The gripper's mechanism needs a roof that also carries it. Take the middle of its top as zero, x along the jaw shafts, y across and away from the operator, z up. End walls stand 334 mm apart. A hanging cylinder, 75 mm square, comes down through the middle to a seat welded beneath your part. Two air cylinders lie underneath, at x = +88 and −88. Their rear eyes reach 152 mm from the middle at z = −81, the first toward the operator and the second away, each held between a pair of ribs welded beneath your part.

Each drives a lever on the opposite side. The lever, its fork and pin sweep a band 32 mm wide, no higher than z = −41, and stick out through the side to 187 mm from the middle when the jaws shut. Hoses pass through the top in three places on the operator's side.

It carries 785 N in work and 1,770 N at proof, and each cylinder pushes with up to 1.6 kN. Operators' hands are near. 300 a year.

One sheet can be roof and both shoulders. I laser-cut it from 3.04 mm S355 and bend it twice, with 5 mm inside radii. The flat top is 250 mm deep. The shoulders fall 100 mm while running out 45 mm each, to 340 mm overall, which covers the cylinders' rear eyes. It is 333.9 mm long, to fit between the end walls.

The central window is 80 mm square with 8 mm corners, so the 75 mm cylinder passes with 2.5 mm all round. Each shoulder has one slot, 84 mm wide, which leaves at least 25 mm beside the moving pin. It starts 16 mm down the slope, 25 mm clear of the lever's path, and is open at the bottom edge, so the lever can swing out. The slots lie diagonally opposite, as the cylinders do.

The slots are this large for the operators' fingers: a finger needs 25 mm (ISO 13854) so as not to be crushed. Slots 56 mm wide that start 24 mm down the slope would leave it 12 mm beside the pin and 19 mm above the lever. The four corners where the slots meet the bottom edge are rounded to 6 mm, since square ones can cut a hand.

Just inside the slots, the cylinders' ribs run on above the levers. Their lower edge, at z = −28, leaves a finger only 13 mm there. I ask the ribs' designer to raise it to z = −16 over the path of lever and fork, which leaves 25 mm.

Three 20 mm holes in a row, 98 mm toward the operator, take rubber grommets for the hoses.

CAD program (CadQuery, mm):

```python
"""Hood."""

import math
import cadquery as cq


def sin(angle):
    return math.sin(math.radians(angle))


def cos(angle):
    return math.cos(math.radians(angle))


def tan(angle):
    return math.tan(math.radians(angle))


def slope(rise, run):
    return math.degrees(math.atan2(rise, run))


SHEET = 3.04
SAFE_CORNER = 6  # of sheet that a hand can meet
HOUSING_WIDTH = 340
HOUSING_DEPTH = 340
HOUSING_TOP = 250
SHOULDER_DROP = 100
HOOD_WIDTH = HOUSING_WIDTH - 2 * SHEET
BEND_RADIUS = 5
SHOULDER_SLOPE = slope(SHOULDER_DROP, (HOUSING_DEPTH - HOUSING_TOP) / 2)
SHOULDER_LENGTH = SHOULDER_DROP / sin(SHOULDER_SLOPE)
LEVER_X, SLOT_WIDTH, SLOT_START, SLOT_CORNER = 88, 84, 16, 4  # a finger keeps 25 beside the pin and above the lever
HOOD_WINDOW, WINDOW_CORNER, GROMMET_HOLE, GROMMET_X, GROMMET_Y = 80, 8, 20, 42, -98
GROMMETS = [(k * GROMMET_X, GROMMET_Y) for k in (1, -1, 0)]  # for the two jaw cylinders and the bag valve

HOOD_CORNERS = [(-HOUSING_DEPTH / 2, -SHOULDER_DROP), (-HOUSING_TOP / 2, 0), (HOUSING_TOP / 2, 0), (HOUSING_DEPTH / 2, -SHOULDER_DROP)]

# the inside of the sheet, from the +Y end back to the -Y end
end_y = HOUSING_DEPTH / 2 - SHEET * sin(SHOULDER_SLOPE)
end_z = -SHOULDER_DROP - SHEET * cos(SHOULDER_SLOPE)
bend_y = HOUSING_TOP / 2 - SHEET * tan(SHOULDER_SLOPE / 2)
inside = [(end_y, end_z), (bend_y, -SHEET), (-bend_y, -SHEET), (-end_y, end_z)]

hood = (
    cq.Workplane("YZ")
    .polyline(HOOD_CORNERS + inside)
    .close()
    .extrude(HOOD_WIDTH / 2, both=True)
)
# the bends, inside and then outside
hood = hood.edges("|X").edges(">>Z[-2]").fillet(BEND_RADIUS)
hood = hood.edges("|X").edges(">Z").fillet(BEND_RADIUS + SHEET)

window = (
    cq.Workplane("XY")
    .rect(HOOD_WINDOW, HOOD_WINDOW)
    .extrude(-SHEET)
    .edges("|Z")
    .fillet(WINDOW_CORNER)
)
grommets = cq.Workplane("XY").pushPoints(GROMMETS).circle(GROMMET_HOLE / 2).extrude(-SHEET)
hood = hood.cut(window).cut(grommets)

# a jaw's lever swings out through each slot
shoulder = cq.Plane(
    origin=(0, HOUSING_TOP / 2, 0),
    xDir=(1, 0, 0),
    normal=(0, sin(SHOULDER_SLOPE), cos(SHOULDER_SLOPE)),
)
slot_outline = (
    cq.Sketch()
    .push([(LEVER_X, SLOT_START + SHOULDER_LENGTH / 2)])
    .rect(SLOT_WIDTH, SHOULDER_LENGTH)
    .reset()
    .vertices()
    .fillet(SLOT_CORNER)
)
slot = cq.Workplane(shoulder).placeSketch(slot_outline).extrude(2 * SHEET, both=True)
hood = hood.cut(slot).cut(slot.rotate((0, 0, 0), (0, 0, 1), 180))

# where the slots meet the bottom edge; the hood's own corners stay square against the end walls
result = (
    hood.edges()
    .filter(
        lambda e: abs(e.Length() - SHEET) < 0.01
        and e.Center().z < -SHOULDER_DROP
        and abs(e.Center().x) < HOOD_WIDTH / 2 - 1
    )
    .fillet(SAFE_CORNER)
)
```
